We need a housing for the camera and recorder under a toy drone's battery bay. Heights count down from the bay's flat underside, y aft from the rotor centre. The lens axis is 4 mm down and looks forward. Its sensor block is 6 x 6 x 2.6 mm with its front at y -19.2, and a 3 mm barrel reaches y -22.7. The recorder board is 18.2 x 19 x 0.8 mm, with chips 0.8 mm high below, including a warm video chip, and a card socket 1.6 mm high above under foam. It draws about 0.9 W. Its three-wire lead goes up through a 5.4 x 2.8 mm slot in the bay, centred at (4.6, -19.5).

A microSD card, 11 mm wide and 1 mm thick at its ridge, must come out aft. A lip on the bay, 0.85 mm deep at y 6.9 to 8, closes the top of its opening. The bay offers pilot holes for 1.4 mm screws at (±12.7, -4) and 1.4 mm holes at (±9.2, -18.8). Skid flanges start at x ±11.3; the floor is 16.7 mm down. 100,000 a year, one mould slide at most.

The sensor reaches 7 mm down, but the recorder needs far less depth. So I make a shallow tray, 5.5 mm deep and 21.2 mm wide, with a narrower chin down to 8.3 mm under the camera. That leaves 8.4 mm to the floor.

Moulded ABS with 1.1 mm walls suits an open-topped tub that the bay closes. Everything pulls vertically except the 3.2 mm lens opening, which uses the one slide. The card slot is open at its upper edge, so it needs none; its sill has a lead-in.

Four ledges hold the recorder 1 mm above the tray's floor, which clears the 0.8 mm chips, and two stops keep it from being pushed forward with the card. Four vent slots lie under the recorder's chips. Two pins locate the housing on the bay, and two ears take the screws beside the tray. An upright rib ends in a round round the lens.

The model, in FreeCAD:

```python
"""Camera housing. Here z counts up from the floor, and the bay's underside is at z 16.7."""

import math

import FreeCAD as App
import Part
from FreeCAD import Vector

BAY_BOTTOM = 16.7
DRAFT = 1.5
RIB_W, RIB_FRONT = 5.8, -23.5  # upright rib, which ends round the lens
VENT_PITCH = 3.6
CAM_HALF_W, CAM_FRONT, CAM_REAR, CAM_KNEE, CAM_BOTTOM = 10.6, -21.8, 8, 15.6, 11.2
CAM_WALL = 1.1
CHIN_HALF_W, CHIN_KNEE, CHIN_BOTTOM, CHIN_REAR = 5.6, 12.5, 8.4, -10
LENS_Z = 12.7
LENS_HOLE = 3.2
RECORDER, RECORDER_Y, RECORDER_Z = (18.2, 19, 0.8), -3.1, 13.3
CARD_SOCKET = (12.4, 13, 1.6)
CARD = (11, 15, 0.8)
CARD_Z, CARD_SLOT = RECORDER_Z + RECORDER[2] + CARD_SOCKET[2] / 2, (11.8, 1.5)
CARD_SILL = CARD_Z - CARD[2] / 2 - 0.15  # the slot rises from here, and passes the ridge
CAM_VENTS, CAM_VENT, CAM_VENT_Y = 4, (9, 1.6), -2
EAR_X, EAR_Y, EAR_T = 12.7, -4, 1.2
CLEAR_D = 1.6


def taper(height, angle=DRAFT):
    return abs(height) * math.tan(math.radians(angle))


def outline(points):
    """A flat face with these corners."""
    return Part.Face(Part.makePolygon(points + points[:1]))


def faceted(sections):
    """A solid through four-cornered sections, whose flat sides are true planes."""
    faces = [outline(sections[0]), outline(sections[-1])]
    for upper, lower in zip(sections, sections[1:]):
        for i in range(4):
            faces.append(outline([upper[i - 1], upper[i], lower[i], lower[i - 1]]))
    return Part.makeSolid(Part.Shell(faces))


def oblong(x0, x1, y0, y1, z):
    return [Vector(x0, y0, z), Vector(x1, y0, z), Vector(x1, y1, z), Vector(x0, y1, z)]


def slot(a, b, r):
    """A level face with round ends about a and b."""
    along = (b - a).normalize() * r
    across = Vector(-along.y, along.x, 0)
    edges = [
        Part.LineSegment(a - across, b - across),
        Part.Arc(b - across, b + along, b + across),
        Part.LineSegment(b + across, a + across),
        Part.Arc(a + across, a - along, a - across),
    ]
    return Part.Face(Part.Wire([edge.toShape() for edge in edges]))


EARS = [(EAR_X, EAR_Y), (-EAR_X, EAR_Y)]
CAM_PINS = [(hand * (CAM_HALF_W - 1.4), CAM_FRONT + 3) for hand in (1, -1)]


def tub(half, knee, bottom, rear, rear_foot, wall):
    """A tray under the bay whose front leans back below the knee."""
    levels = (
        (BAY_BOTTOM + bool(wall), 0, rear),
        (knee + wall / 4, 0, rear),
        (bottom + wall, (knee - bottom - wall) * 0.36, rear_foot),
    )
    sections = []
    for z, back, y in levels:
        inset = wall + taper(BAY_BOTTOM - z)
        sections.append(oblong(-half + inset, half - inset, CAM_FRONT + back + inset, y - inset, z))
    return faceted(sections)


def housing_room():
    # Hollow
    cam = tub(CAM_HALF_W, CAM_KNEE, CAM_BOTTOM, CAM_REAR, CAM_REAR - 0.4, CAM_WALL)
    chin = tub(CHIN_HALF_W, CHIN_KNEE, CHIN_BOTTOM, CHIN_REAR, CHIN_REAR - 2, CAM_WALL)

    # the card slot, down to its sill and lead-in
    inner, sill, outside = CAM_REAR - CAM_WALL - 0.3, CARD_SILL, CAM_REAR + 1.5
    profile = [
        (inner, sill),
        (CAM_REAR - 0.6, sill),
        (CAM_REAR, sill - 0.5),
        (outside, sill - 0.5),
        (outside, BAY_BOTTOM + 1),
        (inner, BAY_BOTTOM + 1),
    ]
    card_slot = outline([Vector(-CARD_SLOT[0] / 2, y, z) for y, z in profile]).extrude(Vector(CARD_SLOT[0], 0, 0))
    return cam.fuse(chin).fuse(card_slot).removeSplitter()


def make_rib():
    # rib that ends round the lens
    r = RIB_W / 2 - taper(BAY_BOTTOM - LENS_Z)
    left, right = Vector(-r, RIB_FRONT, LENS_Z), Vector(r, RIB_FRONT, LENS_Z)
    top_left, top_right = Vector(-RIB_W / 2, RIB_FRONT, BAY_BOTTOM), Vector(RIB_W / 2, RIB_FRONT, BAY_BOTTOM)
    edges = [
        Part.LineSegment(left, top_left),
        Part.LineSegment(top_left, top_right),
        Part.LineSegment(top_right, right),
        Part.Arc(right, Vector(0, RIB_FRONT, LENS_Z - r), left),
    ]
    rib = Part.Face(Part.Wire([edge.toShape() for edge in edges])).extrude(Vector(0, 3.2, 0))

    # its front leans back towards the foot
    waste = outline([
        Vector(-RIB_W, RIB_FRONT - taper(1), BAY_BOTTOM + 1),
        Vector(-RIB_W, RIB_FRONT + taper(10), BAY_BOTTOM - 10),
        Vector(-RIB_W, RIB_FRONT - 1, BAY_BOTTOM - 10),
        Vector(-RIB_W, RIB_FRONT - 1, BAY_BOTTOM + 1),
    ]).extrude(Vector(2 * RIB_W, 0, 0))
    return rib.cut(waste)


def make_camera_housing():
    housing = tub(CAM_HALF_W, CAM_KNEE, CAM_BOTTOM, CAM_REAR, CAM_REAR - 0.4, 0)
    housing = housing.fuse(tub(CHIN_HALF_W, CHIN_KNEE, CHIN_BOTTOM, CHIN_REAR, CHIN_REAR - 2, 0))
    housing = housing.fuse(make_rib())

    # ears
    ears = slot(Vector(-EAR_X, EAR_Y, BAY_BOTTOM), Vector(EAR_X, EAR_Y, BAY_BOTTOM), 2).extrude(Vector(0, 0, -EAR_T))
    for x, y in EARS:
        ears = ears.cut(Part.makeCylinder(CLEAR_D / 2, EAR_T + 2, Vector(x, y, BAY_BOTTOM - EAR_T - 1)))
    housing = housing.fuse(ears).removeSplitter()

    housing = housing.cut(housing_room())
    housing = housing.cut(Part.makeCylinder(LENS_HOLE / 2, 5, Vector(0, CAM_FRONT - 2.5, LENS_Z), Vector(0, 1, 0)))

    # vents under the recorder's chips
    reach = (CAM_VENT[0] - CAM_VENT[1]) / 2
    for i in range(CAM_VENTS):
        x = (i - (CAM_VENTS - 1) / 2) * VENT_PITCH
        vent = slot(Vector(x, CAM_VENT_Y - reach, CAM_BOTTOM), Vector(x, CAM_VENT_Y + reach, CAM_BOTTOM), CAM_VENT[1] / 2)
        housing = housing.cut(vent.extrude(Vector(0, 0, CAM_WALL)))

    # Ledges and stops for the recorder, and the two locating pins
    floor = CAM_BOTTOM + CAM_WALL - 0.1
    fittings = []
    for hand in (-1, 1):
        x = hand * (RECORDER[0] - 0.6) / 2
        for end in (-1, 1):
            y = RECORDER_Y + end * (RECORDER[1] - 5) / 2
            fittings.append(Part.makeBox(2, CAM_WALL, RECORDER_Z - floor, Vector(x - 1, y - CAM_WALL / 2, floor)))
        x = hand * (RECORDER[0] - 1.6) / 2
        y = RECORDER_Y - RECORDER[1] / 2 - CAM_WALL / 2 - 0.05
        fittings.append(Part.makeBox(3, CAM_WALL, 2.4, Vector(x - 1.5, y - CAM_WALL / 2, floor)))
    for fitting in fittings:
        housing = housing.fuse(fitting)
    for x, y in CAM_PINS:
        housing = housing.fuse(Part.makeCone(1, 0.9, BAY_BOTTOM - floor, Vector(x, y, floor)))
    housing = housing.removeSplitter()
    for x, y in CAM_PINS:
        housing = housing.fuse(Part.makeCone(0.6, 0.45, 0.8, Vector(x, y, BAY_BOTTOM)))
    return housing.removeSplitter()


result = make_camera_housing()
Part.show(result)
```
